The fixed cover over the upper teeth of a 184 mm saw blade, which also carries the front hinge of the power head. Origin: spindle axis in the blade's back face; x to the rear, y toward the motor, z up, in mm.

- Cover the teeth above z 20. The blade's bolt must stay within reach.
- Joins the gear case's rim at y 12. That rim runs straight from (x −119.5, z 18) to (−106, 80), then straight into an arc of radius 128 about (2, −12).
- Four M4 screws come through the rim to y 2.5, at (−108, 42), (−56, 95.5), (62, 94) and (118, 32).
- Inside, a moving guard of radius 102 turns 150 degrees, its face at y −10.5. Its nose, of radius 117, ends at (113, 31). Its lever boss passes out to y −21 within radius 68.5; the lever sweeps beyond y −19.
- Hinge: 7.96 mm pin along y at (−129, 21.5), between ears at y −13.2 and 12.2; about 100 N.
- Chips, rain, knocks; 100,000 a year.

A hollow shell with a hinge lug and screw bosses, 100,000 times a year, is a die casting. Aluminium A380 with walls near 2.5 mm, painted, stands up to chips and knocks.

The outer face lies at y −17.5, which leaves 1.5 mm under the sweeping lever. Inside, the face clears the moving guard by 4 mm. A round window of 74 mm radius lets the lever's boss travel and the bolt be reached. At its furthest it comes 76 mm from the spindle, so the teeth stay covered.

The four bosses run out into the rim and stay outside the sweep of the moving guard and its nose. They are drilled 14 mm deep and tapped from the seam, so no screw shows on the face.

The hinge nose is cast in one piece with the shell and is 25 mm wide, 0.2 mm short of each ear. Its bore is reamed to 8 mm for the ground pin, because slack there would let the blade wander. A cored hole keeps the nose from being a thick lump.

The part in CadQuery (millimetres):

```python
"""Upper guard."""

from math import atan2, cos, degrees, radians, sin, tan
import cadquery as cq


def polar(radius, angle, about=(0, 0)):
    return (about[0] + radius * cos(radians(angle)), about[1] + radius * sin(radians(angle)))


TAP_DRILL = {4: 3.3, 5: 4.2, 6: 5, 8: 6.8}
DEPTH_PIVOT = (-129, 21.5)
NOSE_Y = -13
SEAM = 12
GUARD = [(-127.8, -20, 1), (130, -20, 1), (130, 185, 128), (-106, 80, 4)]
GUARD_FACE, GUARD_EDGE, FACE_CENTRE, FACE_R, WINDOW_CENTRE, WINDOW_R = -17.5, 18, (4, -7), 111, (2.5, -2), 74
GUARD_SCREWS = [(-108, 42), (-56, 95.5), (62, 94), (118, 32)]
GUARD_TAP = (4, 11.5, 14)  # size, length of thread, depth drilled


def rectangle(u0, v0, u1, v1, radius=0):
    return [(u0, v0, radius), (u1, v0, radius), (u1, v1, radius), (u0, v1, radius)]


def spoke(angle, corners, about=(0, 0)):
    """Corners given along and across a radius."""
    return [(*polar(u, angle, polar(v, angle + 90, about)), r) for u, v, r in corners]


def outline(corners, y, inset=0):
    """The wire at y through rounded corners, given anticlockwise, moved in by inset."""
    points = [cq.Vector(u, v) for u, v, _ in corners]
    rounds = []
    for i, p in enumerate(points):
        a = (p - points[i - 1]).normalized()
        b = (points[(i + 1) % len(points)] - p).normalized()
        p = p + cq.Vector(0, 0, 1).cross(a + b) * (inset / (1 + a.dot(b)))
        radius = max(corners[i][2] - inset, 0.3)
        half = a.getAngle(b) / 2
        rounds.append((
            p - a * (radius * tan(half)),
            p + (b - a).normalized() * (radius * (1 / cos(half) - 1)),
            p + b * (radius * tan(half)),
        ))
    wire = cq.Workplane("XZ", origin=(0, y, 0)).moveTo(rounds[-1][2].x, rounds[-1][2].y)
    for start, middle, end in rounds:
        wire = wire.lineTo(start.x, start.y).threePointArc((middle.x, middle.y), (end.x, end.y))
    return wire.close().val()


def drafted(corners, *levels):
    """A loft through one outline at several levels (y, inset)."""
    return cq.Workplane(obj=cq.Solid.makeLoft([outline(corners, *level) for level in levels], True))


def turned(at, *steps):
    """A solid of revolution along y at a place (x, z), through steps (y, diameter)."""
    points = [(0, steps[0][0]), *[(d / 2, y) for y, d in steps if d], (0, steps[-1][0])]
    return (
        cq.Workplane("XY", origin=(at[0], 0, at[1]))
        .polyline(points)
        .close()
        .revolve(360, (0, 0, 0), (0, 1, 0))
    )


def tapped(at, size, thread, drilled):
    """A tapped hole down from the seam."""
    d = TAP_DRILL[size]
    return turned(
        at,
        (SEAM - drilled - 0.3 * d, 0),
        (SEAM - drilled, d),
        (SEAM - thread, d),
        (SEAM - thread, size),
        (SEAM, size),
    )


def guard_body(wall=0):
    """The upper guard as a whole disc with its facet and edge bevel; with wall, the room inside it."""
    face = GUARD_FACE + 1.2 * wall
    disc = turned(
        FACE_CENTRE,
        (face, 2 * FACE_R - wall),
        (face + 18, 2 * FACE_R + 72 - wall),
        (SEAM + 5, 2 * FACE_R + 72),
    )
    return drafted(GUARD, (SEAM, wall), (-9, wall + 0.5 + 0.15 * wall), (GUARD_FACE - 1, wall + 7)).intersect(disc)


def guard_boss(at):
    """A screw boss that runs out into the rim."""
    return spoke(degrees(atan2(at[1], at[0])), rectangle(-4, -4, 14, 4, 3.9), at)


x, z = DEPTH_PIVOT
guard = guard_body().cut(guard_body(2.5))
for at in GUARD_SCREWS:
    guard = guard.union(drafted(guard_boss(at), (GUARD_FACE, -0.7), (SEAM, 0)).intersect(guard_body(1.2)))

window = turned(
    WINDOW_CENTRE,
    (GUARD_FACE, 2 * WINDOW_R + 12),
    (GUARD_FACE + 1.7, 2 * WINDOW_R + 0.3),
    (GUARD_FACE + 3.5, 2 * WINDOW_R),
)
below = (
    cq.Workplane("YZ")
    .polyline([
        (GUARD_FACE - 1, GUARD_EDGE + 8),
        (GUARD_FACE + 1.7, GUARD_EDGE + 0.5),
        (SEAM + 1, GUARD_EDGE - 0.2),
        (SEAM + 1, -30),
        (GUARD_FACE - 1, -30),
    ])
    .close()
    .extrude(150, both=True)
)
guard = guard.cut(window).cut(below)

nose = drafted(
    [(x - 8.8, z - 8.8, 8.5), (x + 7, z - 8.8, 5), (x + 11.5, z - 2, 1), (x + 14, z + 13.5, 1), (x - 8.8, z + 6, 8.5)],
    (SEAM, 0),
    (NOSE_Y, 0.4),
)
nose_hollow = turned(polar(9.6, 33, DEPTH_PIVOT), (NOSE_Y + 3, 3.6), (SEAM, 5))
guard = guard.union(nose).cut(turned(DEPTH_PIVOT, (NOSE_Y, 8), (SEAM, 8))).cut(nose_hollow)

for at in GUARD_SCREWS:
    guard = guard.cut(tapped(at, *GUARD_TAP))

result = guard
```
